The upper front of a resist pump's case, in solvent vapour, needs an earthed hood; 800 a year. From the case's front (x), mid-width (y) and underside (z), it meets the deck's underside at z 116.5, under an M3 screw at (131, -13.5) and clear of the filter's M3 screw at (136, -20), and faces the filter at x 123, where three tubes pass at y/z 3.5/142.5, 12/171 and -9/168.5 with nuts 13 mm across; it carries a board on M3 spacers at z 198.5 (72.5, ±23.5), a cable clip at y 23.5, z 139, and a forward socket at x 53.5, z 189.3, 43 x 9.5 mm with snap wings 50 mm across. The dispense valve hangs at z 178.5 from M3 screws at (14, 10.3) and (14, 20.3), and its outlet, at x -27.5, may be pushed up with 45 N; side covers 58 mm apart have M3 seats sunk 2.3 mm at x/z 108.5/194.5 and 37.5/174.5. Two 3 mm holes are wanted at (27.5, ±25), z 180.

Deck, filter tubes, board, socket and valve need faces at five places, and a single strip bent four times provides them: lip, step wall, roof, socket wall and shelf. It is 1.5 mm stainless steel 304, quarter hard, laser-cut, folded and left bare, which also serves the earth.

The lip slides under the deck, where one screw holds both. The window is 66 x 38 mm with round ends. It lets the tubes through with their nuts on; the tightest nut, at y 12, has 19 - 18.5 = 0.5 mm to spare. The socket's opening is 43.4 x 10 mm, with a 50 x 7 mm slot across it for the wings. Four folded lugs, set back 2.3 mm, take the cover screws.

The push on the outlet decides the material. The shelf narrows to 24 mm in front of x 24, and bends there with 45 x 51.5/(24 x 1.5²/6) = 258 MPa, where aluminium 5052 would yield at about 190. Two places bear more. At the valve's screws the countersinks leave 12 mm, which bend with 45 x 41.5/(12 x 1.5²/6) = 415 MPa. The front and rear cover screws, 20 mm apart in height, keep the hood from tipping with 45 x 65/20 = 146 N, and that bends the two 4 mm strips beside the wings' slot with 146 x 8.75/(8 x 1.5²/6) = 426 MPa if they share it evenly. The quarter-hard steel yields at about 515 MPa, 1.2 times that. But the outlet lies 15.3 mm off the middle, so the strip on its side may bear up to 146 x (27 + 15.3)/54 = 114 N. Its surface then yields, at 114 x 8.75/(4 x 1.5²/6) = 665 MPa by the same sum, but the strip folds only at 515 x 4 x 1.5²/4 = 1159 N mm, 1.16 times the 114 x 8.75 = 998 N mm on it. So the hood bears the push, but may keep a slight set at that strip. The price is weight: 122 g, against 41 in aluminium. The lugs' threads need a trace of PFPE grease, or stainless screws may seize in them.

CAD program (CadQuery, mm):

```python
"""Hood. Step wall, roof, socket wall and shelf in one strip."""

import cadquery as cq

CLEAR_M3 = 3.4
SUNK_HEAD = 6
SUNK_SHEET_HOLE = 4
HEIGHT = 200
WIDTH = 58
STEP_X, DECK_Z = 123, 118
HOOD_X, SHELF_Z = 53.5, 180
SHELF_X, TONGUE_X, TONGUE_Y, TONGUE_R = 24, 1, 5, 1
SHEET = 1.5  # stainless steel 304, quarter hard: the push on the outlet would bend aluminium for good
SIDE = WIDTH / 2
LAP_X = 140  # the hood's lip lies under the deck
LAP_Z = DECK_Z - 2 * SHEET
WINDOW_W, WINDOW_TOP = 38, 192
WINDOW_BOTTOM = 126
SCREW_Y = 23.5
FILTER_HOLES = [(136, -20), *((x, y) for x in (183.5, 199.5) for y in (-20, 20))]
SHELF_HOLES = [(27.5, -25), (27.5, 25)]
CLIP_Z = 139
HOOD_LUGS = [(108.5, HEIGHT), (37.5, SHELF_Z)]
LUG_W, LUG_HOLE, LUG_HIGH, NOTCH_W = 9.5, 5.5, 9.5, 15
RELIEF = 1.2
DIMPLE_DEPTH = 2.3
LUG_FACE = SIDE - DIMPLE_DEPTH
OUTLET = (15.3, 162.5)
HEAD_X = 106
LEG_X = 25
HOUSING_FEET = [(-LEG_X, -16), (LEG_X, -13.5)]  # x from the head's middle, y in the case
BODY_END = 15  # from an in-line valve's axis to its inlet and its outlet
BASE_SCREW_X, BASE_SCREW_Y = 2, 5
MOUNTING_SCREWS = [(BASE_SCREW_X, y) for y in (-BASE_SCREW_Y, BASE_SCREW_Y)]
DISPENSE_X = TONGUE_X + BODY_END
SPACER_X = 72.5
SPACER = 14
SOCKET_SIZE = (22.5, 43, 9.5)
WING_Y = 25
WING_H = 6.5
SOCKET_PLAY_Y, SOCKET_PLAY_Z = 0.4, 0.5
SOCKET_Z = HEIGHT - SHEET - SPACER + SOCKET_SIZE[2] / 2


def round_bends(sheet, inside, outside):
    """The sheet with its bends rounded, with an inner radius of one thickness."""
    for points, radius in ((inside, SHEET), (outside, 2 * SHEET)):
        for point in points:
            sheet = sheet.edges(cq.selectors.NearestToPointSelector(point)).fillet(radius)
    return sheet


def block(xs, ys, zs):
    """A box between two values on each axis."""
    size = [abs(b - a) for a, b in (xs, ys, zs)]
    return cq.Workplane("XY").box(*size).translate((sum(xs) / 2, sum(ys) / 2, sum(zs) / 2))


def cover_lugs(body, lugs):
    """Tapped lugs on both edges, set back in notches that take the covers' dimples. Their three turns of thread bear 0.4 N m."""
    root = LUG_FACE - 2 * SHEET - 0.3
    back = LUG_FACE - SHEET
    straight = LUG_HIGH - LUG_W / 2
    for x, z in lugs:
        through = (z - SHEET, z)
        notch = block((x - NOTCH_W / 2, x + NOTCH_W / 2), (LUG_FACE, SIDE), through)
        relief = block((x - LUG_W / 2 - RELIEF, x + LUG_W / 2 + RELIEF), (root, SIDE), through)
        lug = (
            cq.Workplane("YZ", origin=(x, 0, z))
            .polyline([(root, 0), (LUG_FACE, 0), (LUG_FACE, -straight),
                       (back, -straight), (back, -SHEET), (root, -SHEET)])
            .close()
            .extrude(LUG_W / 2, both=True)
        )
        lug = round_bends(lug, [(x, back, z - SHEET)], [(x, LUG_FACE, z)])
        tip = (
            cq.Workplane("XZ", origin=(x, LUG_FACE, z - straight))
            .moveTo(-LUG_W / 2, 0)
            .threePointArc((0, -LUG_W / 2), (LUG_W / 2, 0))
            .close()
            .extrude(SHEET)
        )
        thread = cq.Workplane("XZ", origin=(x, LUG_FACE, z - LUG_HOLE)).circle(3 / 2).extrude(SHEET)
        lug = lug.union(tip).cut(thread)
        for tool in (notch, relief):
            body = body.cut(tool).cut(tool.mirror("XZ"))
        body = body.union(lug).union(lug.mirror("XZ"))
    return body


STAY = (HEAD_X + HOUSING_FEET[1][0], HOUSING_FEET[1][1])  # one screw ties deck, hood and head together
SHELF_SCREWS = [(DISPENSE_X - x, OUTLET[0] + y) for x, y in MOUNTING_SCREWS]
SPACERS = [(SPACER_X, y) for y in (-SCREW_Y, SCREW_Y)]

# the strip, bent from the lip to the tongue
under = [
    (STEP_X - SHEET, LAP_Z),
    (STEP_X - SHEET, HEIGHT - SHEET),
    (HOOD_X + SHEET, HEIGHT - SHEET),
    (HOOD_X + SHEET, SHELF_Z - SHEET),
]
over = [(HOOD_X, SHELF_Z), (HOOD_X, HEIGHT), (STEP_X, HEIGHT), (STEP_X, LAP_Z + SHEET)]
hood = (
    cq.Workplane("XZ")
    .polyline([(LAP_X, LAP_Z), *under, (TONGUE_X, SHELF_Z - SHEET),
               (TONGUE_X, SHELF_Z), *over, (LAP_X, LAP_Z + SHEET)])
    .close()
    .extrude(SIDE, both=True)
)
hood = round_bends(
    hood,
    inside=[(x, 0, z) for x, z in (under[1], under[2], over[0], over[3])],
    outside=[(x, 0, z) for x, z in (under[0], under[3], over[1], over[2])],
)

# tongue
hood = (
    hood.cut(block((0, SHELF_X), (-SIDE, TONGUE_Y), (SHELF_Z - SHEET, SHELF_Z)))
    .edges("|Z")
    .edges(cq.selectors.BoxSelector((0, -SIDE - 1, SHELF_Z - 5), (SHELF_X + 0.1, SIDE + 1, SHELF_Z + 5)))
    .fillet(TONGUE_R)
)

# window and socket
window = (
    cq.Workplane("YZ", origin=(STEP_X, 0, (WINDOW_TOP + WINDOW_BOTTOM) / 2))
    .slot2D(WINDOW_TOP - WINDOW_BOTTOM, WINDOW_W, 90)
    .extrude(-SHEET)
)
socket_plane = cq.Workplane("YZ", origin=(HOOD_X, 0, SOCKET_Z))
socket = socket_plane.rect(SOCKET_SIZE[1] + SOCKET_PLAY_Y, SOCKET_SIZE[2] + SOCKET_PLAY_Z).extrude(SHEET)
wings = (
    cq.Workplane("YZ", origin=(HOOD_X, 0, SOCKET_Z))
    .rect(2 * WING_Y, WING_H + SOCKET_PLAY_Z)
    .extrude(SHEET)
)
hood = hood.cut(window).cut(socket.union(wings))

hood = cover_lugs(hood, HOOD_LUGS)

# screw holes
hood = (
    hood.copyWorkplane(cq.Workplane("XY", origin=(0, 0, HEIGHT)))
    .pushPoints(SPACERS)
    .cskHole(SUNK_SHEET_HOLE, SUNK_HEAD, 90, SHEET)
    .copyWorkplane(cq.Workplane("XY", origin=(0, 0, SHELF_Z)))
    .pushPoints(SHELF_SCREWS)
    .cskHole(SUNK_SHEET_HOLE, SUNK_HEAD, 90, SHEET)
    .copyWorkplane(cq.Workplane("XY", origin=(0, 0, SHELF_Z)))
    .pushPoints(SHELF_HOLES)
    .hole(3, SHEET)
    .copyWorkplane(cq.Workplane("XY", origin=(0, 0, LAP_Z + SHEET)))
    .pushPoints([STAY, FILTER_HOLES[0]])
    .hole(CLEAR_M3, SHEET)
    .copyWorkplane(cq.Workplane("YZ", origin=(STEP_X, 0, 0)))
    .pushPoints([(SCREW_Y, CLIP_Z)])
    .hole(CLEAR_M3, SHEET)
)

result = hood
```
